The screws that hold a robot's lower arm to its shoulder are tightened from outside. They need a cover that hides them, keeps dust out and comes off for service.

The seat is a flat round recess, 113.5 mm across, in the side of the shoulder casting; take its centre and surface as datum. Eight M10 screws stand on it on a 55 mm circle. With washers they are 20 mm across and 12 high. Behind the seat is 10 mm of aluminium. A gasket, 0.8 mm when squeezed, goes under the cover.

The shoulder's outside is a vertical cylinder of 122 mm radius. Its surface is 24 mm above the seat at the centre, and the cover should carry on that shape. No wires run here. Expect knocks and wiping, and 2,000 a year.

To carry on the shoulder's surface, the cover is a round cap whose top is part of the same 122 mm cylinder. It stands 24 mm above the seat at the middle and only about 10 at its front and rear edges. Sheet metal would need a deep, uneven draw for this; die casting in A380 gives it directly, with 2.5 mm walls, and the tool pays at this volume.

The rim is 112 mm across, leaving 0.75 mm all round in the recess. The sides have 2.5° of draft and the outer edge is rounded to 1.5 mm. Inside, the lowest part of the roof over the M10 heads clears them by more than 4 mm.

Four M4 screws on a 100 mm circle hold it. Their walled notches stay outside the ring of washers, and 3 mm of metal lies under each head. The holes are drilled in a jig and the cap is painted with the arm.

The part in CadQuery (millimetres):

```python
"""Swing cover, the cap on the side of the shoulder.

The centre of the seat's surface is at x = 0, y = 98, z = 399; y points out of the seat and z is up.
The cap's rim is at y = 98.8, on the squeezed gasket.
"""

import math
import cadquery as cq

SHOULDER_Z = 399
COVER_WALL, LUG_T = 2.5, 3  # LUG_T: cover metal under a screw head
GASKET_T = 0.8
CLEAR = 4.5  # M4, ISO 273 medium
HEAD_D = 7  # M4, ISO 4762

SKIRT_R = 122
CAP_Y, CAP_R = 98, 56  # the seat's level, the cap's radius at its rim
CAP_SCREWS_R, CAP_SCREWS = 50, (45, 135, 225, 315)  # the screws' radius and angles; each notch opens outward


def notch_outline(width, level, inset=0):
    """The U-shaped outline of a notch that opens toward +X."""
    r0, r1 = width / 2 - inset, width / 2 + 0.5 - inset
    x0, x1 = CAP_SCREWS_R, CAP_SCREWS_R + 16
    c = (r0 - r1) / (x1 - x0)
    s = math.sqrt(1 - c**2)
    return (
        cq.Workplane("XZ", origin=(0, level, SHOULDER_Z))
        .moveTo(x0 + r0 * c, r0 * s)
        .threePointArc((x0 - r0, 0), (x0 + r0 * c, -r0 * s))
        .lineTo(x1 + r1 * c, -r1 * s)
        .threePointArc((x1 + r1, 0), (x1 + r1 * c, r1 * s))
        .close()
        .val()
    )


def notches(width, start, end, draft=2):
    """Recesses for screw heads that widen from their seat: U-shaped and open toward the rim."""
    widening = (end - start) * math.tan(math.radians(draft))
    notch = cq.Solid.makeLoft([notch_outline(width, start), notch_outline(width, end, -widening)], True)
    return cq.Workplane("XY").newObject(
        [notch.rotate(cq.Vector(0, 0, SHOULDER_Z), cq.Vector(0, 1, SHOULDER_Z), -a) for a in CAP_SCREWS]
    )


def cap_body(inset, start):
    r, end = CAP_R - inset, 130
    tip = r - (end - start) * math.tan(math.radians(2.5))
    side = (
        cq.Workplane("XY", origin=(0, 0, SHOULDER_Z))
        .polyline([(0, start), (r, start), (tip, end), (0, end)])
        .close()
        .revolve(360, (0, 0), (0, 1))
    )
    drum = cq.Workplane("XY", origin=(0, 0, 300)).circle(SKIRT_R - inset).extrude(200)
    return side.intersect(drum).faces(">Y").edges().fillet(1.5)


def make_swing_cover():
    """A cover: its skin less its room, with a walled notch for each screw."""
    rim, width = CAP_Y + GASKET_T, HEAD_D + 1.5
    hollow = cap_body(COVER_WALL, rim - 1).cut(notches(width + 2 * COVER_WALL, rim - 2, SKIRT_R + 3))
    screw_holes = (
        cq.Workplane("XZ", origin=(0, rim, SHOULDER_Z))
        .polarArray(CAP_SCREWS_R, CAP_SCREWS[0], 360, len(CAP_SCREWS))
        .circle(CLEAR / 2)
        .extrude(-LUG_T)
    )
    return (
        cap_body(0, rim)
        .cut(hollow)
        .cut(notches(width, rim + LUG_T, SKIRT_R + 3))
        .cut(screw_holes)
    )


result = make_swing_cover()
```
